- Encloses the turning parts of a rotary valve on the front of a syringe pump. In mm from the valve axis; z 0 is its seating face, positive forward.
- Pump plate: 22 bore, z −9 to −3.5, centres the valve. A spacer 39.5 across fills z −3.5 to 0 and carries the housing; it and the mount behind the plate have 22.3 bores. A 12 mm coupling starts at z −15.5.
- Bearing 8 x 16 x 5, inner ring 10.6, front face z −7.3, pushed backward with 140 N.
- Springs and rotor, up to 16.8 across, turn between z −7.3 and 2.5.
- Valve head: 40 across, back face z 5; its 19.95 rim reaches back to z 3.5 and must be centred.
- Screws at radius 17.5, anticlockwise from the right: M3 at 36° and 216° pass to the plate; M2.5 at 144° and 324° hold the head and reach z 1.5.
- Syringe cap: 16.5 below the axis.
- Seepage of water, ethanol or dilute bleach must drain downward in front of the plate.
- 1,500 a year.

Bearing, rotor and head must share one axis. All the bores widen towards the front, so they can be turned in one clamping, from 303 stainless bar.

A 21.95 mm spigot, 14 mm long, enters the plate's bore with 0.05 mm of play and stops 1.5 mm before the coupling. At its end a lip 1.7 mm thick holds the bearing. The 140 N shear it over π × 16 × 1.7 = 85 mm², or 1.6 MPa. Its 13 mm bore stays clear of the inner ring.

The rotor runs in a 17.2 mm bore. In front this opens into a room 20 mm across and 4 mm deep, which centres the head's rim and catches seepage. A slot 6 mm wide leads down from it; the rim leaves 2.5 mm of its depth open. The flat underside, 16 mm below the axis, clears the syringe cap by 0.5 mm.

Bleach can pit 303, and nothing seals the shaft, so both seepage and corrosion are to be tested.

CAD program (CadQuery, mm):

```python
"""Valve housing. z = 0 is its seating face; values named _Y run backward from the pump plate's front face."""

import math
import cadquery as cq

CLEAR = {2: 2.2, 2.5: 2.7, 3: 3.2}
BREAK = 0.3  # chamfer on the spigot's end and the flange's rear edge
TIGHT = 0.01
VALVE_BEARING = (8, 16, 5, 10.6)
VALVE_D = 40
VALVE_FLAT = 16
SPIGOT = 22
SEAT_T = 3.5
HOUSING_T = 5
HEAD_Y = -SEAT_T - HOUSING_T
SCREW_R, SCREW_ANGLE = 17.5, 36
SCREW_X, SCREW_V = SCREW_R * math.cos(math.radians(SCREW_ANGLE)), SCREW_R * math.sin(math.radians(SCREW_ANGLE))
BRIGHT_SCREWS, BLACK_SCREWS = [(SCREW_X, SCREW_V), (-SCREW_X, -SCREW_V)], [(-SCREW_X, SCREW_V), (SCREW_X, -SCREW_V)]
STATOR_T = 2.5
ROTOR_T = 3.8
WEEP_ROOM, DRAIN_W = (20, 4), 6  # what seeps out at the rotor's front falls into this room, and out below
HOUSING_BORE, HOUSING_LIP, SPIGOT_D, SPIGOT_L = 17.2, 13, SPIGOT - 0.05, 14
SHAFT_HEAD_T = 3
PAD_H = 0.3
SPRINGS = 4
SPRING_H = 0.55
SHIM = (8, 10, 0.5)  # keeps the springs off the bearing's outer ring
FACE_Y = HEAD_Y + STATOR_T
SPRING_Y = FACE_Y + ROTOR_T + PAD_H + SHAFT_HEAD_T
BEARING_Y = SPRING_Y + SPRINGS * SPRING_H + SHIM[2]


def turned(*profile):
    """Revolves (diameter, z) points about z."""
    points = [(d / 2, z) for d, z in profile]
    return cq.Workplane("XZ").polyline(points).close().revolve(360, (0, 0, 0), (0, 1, 0))


def housing_bore():
    room, step, floor = WEEP_ROOM[0], HOUSING_T - WEEP_ROOM[1], -SEAT_T - BEARING_Y
    seat = floor - VALVE_BEARING[2]
    return [(room, HOUSING_T), (room, step), (HOUSING_BORE, step), (HOUSING_BORE, floor), (VALVE_BEARING[1] - TIGHT, floor),
            (VALVE_BEARING[1] - TIGHT, seat), (HOUSING_LIP, seat), (HOUSING_LIP, -SPIGOT_L)]


def housing_profile():
    return [(SPIGOT_D - 2 * BREAK, -SPIGOT_L), (SPIGOT_D, BREAK - SPIGOT_L), (SPIGOT_D, 0), (VALVE_D - 2 * BREAK, 0), (VALVE_D, BREAK), (VALVE_D, HOUSING_T)]


# the flat over the syringe
flat = (
    cq.Workplane("XY")
    .center(0, -VALVE_FLAT - VALVE_D / 2)
    .rect(2 * VALVE_D, VALVE_D)
    .extrude(SPIGOT_L, both=True)
)

# the drain
drain = (
    cq.Workplane("XY")
    .box(DRAIN_W, VALVE_FLAT, WEEP_ROOM[1], centered=(True, False, False))
    .translate((0, -VALVE_FLAT, HOUSING_T - WEEP_ROOM[1]))
)

housing = (
    turned(*housing_profile(), *housing_bore())
    .cut(flat)
    .cut(drain)
    .faces(">Z")
    .workplane(origin=(0, 0, HOUSING_T))
    .pushPoints(BRIGHT_SCREWS)
    .hole(CLEAR[3])
    .pushPoints(BLACK_SCREWS)
    .hole(2.5)
)

result = housing
```
